Make the pivot on which a measuring wheel's arm swings through 41.5 degrees behind a survey cart. On one side is a nylon block with a 16 mm bore, 20 deep, that continues as an 11 mm hole. The nylon arm is 20 mm thick with a 16 mm bore, and a 30 mm washer closes the far side. An M10 bolt runs through everything and is tightened to about 3 kN, yet the arm must stay free, with about 0.3 mm of play at each face. Arm and wheel weigh 25 N, tripled by jolts, and the wheel's middle runs 65 mm to the side of the arm's. Mud and rain reach it. The yearly need is 2.

Tightening the bolt must not pinch the arm, so the clamp has to run through steel. Washer, journal and collar form one solid stack, and the arm turns between them.

The journal is 15.8 mm in diameter and 20.6 mm long, which leaves the 20 mm arm 0.6 mm of end play in all. A 34 x 3 mm collar spreads the clamp on the nylon block: 3,000 N on 675 mm² is 4.4 MPa. A 15.96 mm spigot, 19 mm long, centres it and stops short of the seat's floor, so the collar always bears.

The bore is 10.2 mm. At the chamfered end of the journal 90 mm² of steel remains, and the bolt presses it with 33 MPa. Stainless 303 turns well and does not rust under wet nylon. Spigot, collar and bore come from one chucking; the journal follows, held on the spigot.

The part in FreeCAD (millimetres):

```python
"""Arm bush."""

import math
import FreeCAD as App
import Part
from FreeCAD import Vector

BREAK = 0.5  # lead-in on seats and shafts
SIDE_T = 20
PLAY = 0.04
ARM_PLAY = 0.3
BUSH_D = 16
BUSH_SUNK = 20
BUSH_COLLAR = 3
BUSH_END = BUSH_COLLAR + SIDE_T + 2 * ARM_PLAY
ARM_BUSH = ([(BUSH_D - PLAY, -BUSH_SUNK + 1, BREAK), (BUSH_D - PLAY, 0), (34, 0, 0.3), (34, BUSH_COLLAR, 0.3), (BUSH_D - 0.2, BUSH_COLLAR), (BUSH_D - 0.2, BUSH_END, 0.3)],
            [(10.2, -BUSH_SUNK + 1, 0.3), (10.2, BUSH_END, 0.3)])


def chamfered(profile, face):
    """A turned profile with its chamfers laid out; the end faces run outward from it (face = 1) or inward (-1)."""
    out = []
    for k, (d, z, *c) in enumerate(profile):
        if not c:
            out.append((d, z))
            continue
        for other in (k - 1, k + 1):
            if 0 <= other < len(profile):
                dd, dz = profile[other][0] - d, profile[other][1] - z
                out.append((d + math.copysign(2 * c[0], dd), z) if dd else (d, z + math.copysign(c[0], dz)))
            else:
                out.append((d + 2 * c[0] * face, z))
    return out


def half_section(outside, inside):
    outline = chamfered(outside, -1) + chamfered(inside, 1)[::-1]
    points = [Vector(d / 2, 0, z) for d, z in outline]
    return Part.Face(Part.makePolygon(points + points[:1]))


def turned_piece(outside, inside):
    return half_section(outside, inside).revolve(Vector(0, 0, 0), Vector(0, 0, 1), 360)


result = turned_piece(*ARM_BUSH)
Part.show(result)
```
